Robot elbow, upper box: enclose the motor and boards behind the forearm's drive. Origin on the elbow axis; x points backwards, z up.

- Deck below, top z = 73, outside x = 138, y = -89 and 76. M3 screws rise 7.5 mm at x = 115, y = -82.5 and 69.5.
- Drive plate in front, back face x = -36. M3 screws stand out 6.5 mm at the same y, z = 92 and 150. Its reducer, 85 mm across at y = 27, z = 123, reaches x = -33.5.
- Lid above, underside z = 167.5, M3 holes at x = 33 and 115, same y.
- Conduit socket on the face y = -89, at x = 0, z = 114: M4 screws on 54 x 32, entering 6 mm; 6 and 4.5 mm cables pass.
- Motor inside: 40 mm square, y = -33, z = 123, to x = 103.5.

An arm sweeps beyond y = -92. No drive load; dry; 100 a year.

Three walls of constant section call for a profile. I take extruded 6063-T6 with 2.5 mm walls, sawn and faced to 94.5 mm, open towards the drive plate.

Ribs along the profile hold the threads: one at each front edge for the drive plate, and four more for the lid, the rear two of which also take the deck's screws from below. The socket's M4 screws need more than a 2.5 mm wall. On one side they use the front rib; on the other I add a small rib that thickens the wall to 10 mm.

The reducer stands 2.5 mm past the front seam, and its rim would hit the far rib. An 86 mm relief, 3.5 mm deep, clears it. The cover is therefore lowered first and then pushed forward.

Behind the socket a 22 x 11 mm slot passes both cables side by side. The wall around it stays closed.

The part in FreeCAD (millimetres):

```python
"""Elbow cover."""

import FreeCAD as App
import Part
from FreeCAD import Vector

EDGE = 2
SKIN = 2.5
RIB_R, RIB_BLEND = 4.5, 1.5  # screw ribs of the extruded shells
SH_Y = 89
CABLE_HOLE = 22
EL_X, EL_Z, EL_NEAR, EL_FAR = 63, 61, -SH_Y, 76
EL_DECK, EL_TOP, EL_BACK, J4_SEAM, J4_Y, J4_Z = 73, 170, 138, -36, 27, 123
EL_LID_X = (-45, 33, 115)
EL_LID_INSET = 6.5
EL_FRONT_Z = (92, 150)
SOCKET_Z, SOCKET_HOLES = 114, (54, 32)
J4_RELIEF = 3.5  # in the cover's far rib, for the back of the J4 reducer
CABLE_SLOT = 11
LIP = 2
WIDE_RING_D = 82
PITCH = {3: 0.5, 4: 0.7, 5: 0.8, 6: 1}

EL_SIDES = (EL_NEAR + EL_LID_INSET, EL_FAR - EL_LID_INSET)
EL_LID_RIBS = [(x, y) for x in EL_LID_X[1:] for y in EL_SIDES]


def drill(places, inward, d, depth, start=0):
    return [Part.makeCylinder(d / 2, depth, p + inward * start, inward) for p in places]


def tap(m, length, grip, places, inward, sunk=0, through=0):
    """The threads of a pattern of screws.

    Each place lies on the outer face; the head bears sunk below it.
    grip: from the head to the tapped piece
    through: thickness of the tapped piece, if the thread runs through it
    """
    depth = through or length - grip + 1.5 * PITCH[m]
    holes = drill(places, inward, m, depth, sunk + grip)
    if not through:
        holes += drill(places, inward, m - PITCH[m], depth + 2 * PITCH[m], sunk + grip)
    return holes


def room(u0, u1, v0, v1, r, bosses=()):
    """A pocket's outline with corners of radius r, also round its bosses (u, v, radius)."""
    outline = Part.makePlane(u1 - u0 - 2 * r, v1 - v0 - 2 * r, Vector(u0 + r, v0 + r, 0))
    for u, v, radius in bosses:
        centre = Vector(u, v, 0)
        disc = Part.Face(Part.Wire(Part.makeCircle(radius + r, centre)))
        # the circle's start point goes to the wall side, outside the pocket
        disc.rotate(centre, Vector(0, 0, 1), 90 if v > (v0 + v1) / 2 else -90)
        outline = outline.cut(disc)
    return max(outline.Faces, key=lambda f: f.Area).makeOffset2D(r)


def bosses_at(points, radius):
    return [(u, v, radius) for u, v in points]


# The outside: a slice of the link's skin, with its upright back edges chamfered
outside = Part.Face(Part.makePolygon([
    Vector(J4_SEAM, EL_NEAR, EL_DECK),
    Vector(EL_BACK - EDGE, EL_NEAR, EL_DECK),
    Vector(EL_BACK, EL_NEAR + EDGE, EL_DECK),
    Vector(EL_BACK, EL_FAR - EDGE, EL_DECK),
    Vector(EL_BACK - EDGE, EL_FAR, EL_DECK),
    Vector(J4_SEAM, EL_FAR, EL_DECK),
    Vector(J4_SEAM, EL_NEAR, EL_DECK),
]))
cover = outside.extrude(Vector(0, 0, EL_TOP - SKIN - EL_DECK))

ribs = bosses_at(EL_LID_RIBS, RIB_R) + [(J4_SEAM + x, y, RIB_R) for x in (0, 5, 10) for y in EL_SIDES]
pocket = room(J4_SEAM - 20, EL_BACK - SKIN, EL_NEAR + SKIN, EL_FAR - SKIN, RIB_BLEND,
              ribs + [(SOCKET_HOLES[0] / 2, EL_SIDES[0] - 2, RIB_R + 1)])
pocket.translate(Vector(0, 0, EL_DECK))
cuts = [pocket.extrude(Vector(0, 0, EL_TOP - EL_DECK))]

cuts += drill([Vector(J4_SEAM, J4_Y, J4_Z)], Vector(1, 0, 0), WIDE_RING_D + 2 * LIP, J4_RELIEF)

# Front screws
cuts += tap(3, 30, EL_X + J4_SEAM - 3.5,
            [Vector(-EL_X, y, z) for y in EL_SIDES for z in EL_FRONT_Z], Vector(1, 0, 0), sunk=3.5)
# Screws from below
cuts += tap(3, 16, EL_DECK - EL_Z - 3.5,
            [Vector(EL_LID_X[2], y, EL_Z) for y in EL_SIDES], Vector(0, 0, 1), sunk=3.5)
# Lid screws
cuts += tap(3, 8, SKIN, [Vector(x, y, EL_TOP) for x, y in EL_LID_RIBS], Vector(0, 0, -1))

# Cable slot
slot = room(-CABLE_HOLE / 2, CABLE_HOLE / 2, SOCKET_Z - CABLE_SLOT / 2, SOCKET_Z + CABLE_SLOT / 2, 4.5)
slot.rotate(Vector(0, 0, 0), Vector(1, 0, 0), 90)
slot.translate(Vector(0, EL_NEAR, 0))
cuts.append(slot.extrude(Vector(0, SKIN, 0)))

# Socket screws
cuts += tap(4, 10, 4,
            [Vector(i * SOCKET_HOLES[0] / 2, EL_NEAR - 4, SOCKET_Z + j * SOCKET_HOLES[1] / 2)
             for i in (-1, 1) for j in (-1, 1)], Vector(0, 1, 0), through=12)

for tool in cuts:
    cover = cover.cut(tool)

result = cover
Part.show(result)
```
